This open box holds the cells of an oil-filled battery for an underwater vehicle; 60 a year. Inside go eight cell blocks, 112 × 39 × 117 mm high with 14 mm corners, and between them a socket and a flat bladder. Take the middle of the floor's underside as datum. The socket screws in from above with an M20 × 1.5 thread at x -34; the bladder's 12 mm stud comes down at x 17.5, takes an 18 mm nut from below, and must be open to the sea. Two 10 mm pins, 16 mm high, enter from below at y -120 and 140. A lid closes the top on a flat gasket with M4 screws. The bay gives 136 × 400 mm, but the hull's skin curves in below: 156 mm radius about an axis 101 mm up and at most 67.5 mm to the -x side. Oil may stand 0.35 bar above the sea.

Oil balances the depth, so the box sees only 0.35 bar and needs no metal. It is hollowed from a block of ABS, which does not corrode and insulates the cells.

The outside is 133 × 381 × 139 mm. A square lower edge at +x would run into the skin, so it has a chamfer 17 mm wide and 24 mm high, which clears it by about 1.4 mm; the edge at -x has the same, though it lies far from the skin. The side walls are 10 mm thick and take twelve M4 threads. At 0.35 bar a wall 119 mm high, held by floor and lid, bends with about 4 MPa where it is 10 mm thick. At its foot the chamfer leaves 5.8 mm to the cavity's sharp corner, and the same moment gives about 11 MPa there, a quarter of what ABS yields at. A chamfer 24 mm wide as well as high would leave only 4.2 mm and give about 21 MPa, half of what ABS yields at and too much for a load that may last.

Two partitions, 60 mm high, keep the rows of four blocks away from the middle well with socket and bladder. The floor is 20 mm, thick enough for the socket's thread. A recess 13 mm deep takes the bladder's nut and a spanner and runs out through the chamfer, which lets the sea in. One pin has a round 10.2 mm hole, the other a slot 12 mm long, so their spacing need not be exact. Both are 17 mm deep and leave 3 mm of floor.

CAD program (FreeCAD, mm):

```python
"""Pack case."""

import FreeCAD as App
import Part
from FreeCAD import Vector

PITCH = {3: 0.5, 4: 0.7, 5: 0.8, 6: 1, 8: 1.25, 10: 1, 12: 1.25, 16: 1, 20: 1.5}
PACK_L = 381
PACK_W = 133
PACK_CORNER = 6
CASE_H = 139
CASE_FLOOR, CASE_BILGE, CAVITY, CAVITY_CORNER = 20, (17, 24), (113, 355), 14  # the bilge chamfers are narrower than high, to spare the foot of the walls
LID_SCREWS = [(x, y) for x in (61.5, -61.5) for y in range(-175, 176, 70)]
WELL_L = 28
PARTITION_T = 6.5
PARTITION_H = 60
CELL_ROW_L = (CAVITY[1] - WELL_L) / 2 - PARTITION_T
BLADDER_X, BLADDER_HOLE, NUT_RECESS = 17.5, 12.5, (28, 13)
SOCKET_X = -34
GUIDE_D = 10
GUIDE_H = 16
GUIDE_Y, GUIDE_HOLE, GUIDE_SLOT = (-120, 140), GUIDE_D + 0.2, 12  # unequal, so that a pack goes in one way round only
UP, DOWN = Vector(0, 0, 1), Vector(0, 0, -1)


def rounded_box(width, length, height, corner, y=0, z=0):
    """A box centred on (0, y), standing on z, with rounded upright edges."""
    box = Part.makeBox(width, length, height, Vector(-width / 2, y - length / 2, z))
    return box.makeFillet(corner, [e for e in box.Edges if e.BoundBox.ZLength > height / 2])


def slot(centres, width, height):
    """A slot along x, centred on the origin; centres is the distance between its end arcs' centres."""
    x, r = centres / 2, width / 2
    outline = Part.Wire([
        Part.LineSegment(Vector(-x, -r, 0), Vector(x, -r, 0)).toShape(),
        Part.Arc(Vector(x, -r, 0), Vector(x + r, 0, 0), Vector(x, r, 0)).toShape(),
        Part.LineSegment(Vector(x, r, 0), Vector(-x, r, 0)).toShape(),
        Part.Arc(Vector(-x, r, 0), Vector(-x - r, 0, 0), Vector(-x, -r, 0)).toShape(),
    ])
    return Part.Face(outline).extrude(Vector(0, 0, height))


def hole(points, z, direction, d, depth):
    return [Part.makeCylinder(d / 2, depth, Vector(x, y, z), direction) for x, y in points]


def tapped(points, z, direction, d, depth):
    """A thread at its major diameter, with the tap drill's run-out below it."""
    return (hole(points, z, direction, d, depth)
            + hole(points, z, direction, d - PITCH[d], depth + 2.5 * PITCH[d]))


def pack_rooms():
    """Two partitions keep the rows of cell blocks off the well, in which socket and bladder stand."""
    rooms = [rounded_box(CAVITY[0], WELL_L, PARTITION_H, WELL_L / 2 - 1, z=CASE_FLOOR)]
    for s in (1, -1):
        y = s * (CAVITY[1] - CELL_ROW_L) / 2
        rooms.append(rounded_box(CAVITY[0], CELL_ROW_L, PARTITION_H, CAVITY_CORNER, y, CASE_FLOOR))
    return rooms


def guide_holes():
    round_hole = Part.makeCylinder(GUIDE_HOLE / 2, GUIDE_H + 1, Vector(0, GUIDE_Y[0], 0))
    long_hole = slot(GUIDE_SLOT - GUIDE_HOLE, GUIDE_HOLE, GUIDE_H + 1)
    long_hole.rotate(Vector(0, 0, 0), Vector(0, 0, 1), 90)
    long_hole.translate(Vector(0, GUIDE_Y[1], 0))
    return [round_hole, long_hole]


def nut_recess():
    """Room for the bladder's nut and a spanner; it is open to the bilge, so that the sea reaches the bladder."""
    recess = slot(PACK_W / 2, NUT_RECESS[0], NUT_RECESS[1])
    recess.translate(Vector(BLADDER_X + PACK_W / 4, 0, 0))
    return recess


side, foot = PACK_W / 2, PACK_W / 2 - CASE_BILGE[0]
section = [(-foot, 0), (foot, 0), (side, CASE_BILGE[1]), (side, CASE_H), (-side, CASE_H), (-side, CASE_BILGE[1]), (-foot, 0)]
profile = Part.makePolygon([Vector(x, -PACK_L / 2, z) for x, z in section])
case = Part.Face(profile).extrude(Vector(0, PACK_L, 0))
case = case.common(rounded_box(PACK_W, PACK_L, CASE_H, PACK_CORNER))
case = case.cut(rounded_box(CAVITY[0], CAVITY[1], CASE_H, CAVITY_CORNER, z=CASE_FLOOR + PARTITION_H))
for room in pack_rooms():
    case = case.cut(room)
case = case.removeSplitter()
case = case.cut(tapped(LID_SCREWS, CASE_H, DOWN, 4, 14.5))
case = case.cut(tapped([(SOCKET_X, 0)], 0, UP, 20, CASE_FLOOR))
case = case.cut(nut_recess())
case = case.cut(hole([(BLADDER_X, 0)], 0, UP, BLADDER_HOLE, CASE_FLOOR))
case = case.cut(guide_holes())

result = case.removeSplitter()
Part.show(result)
```
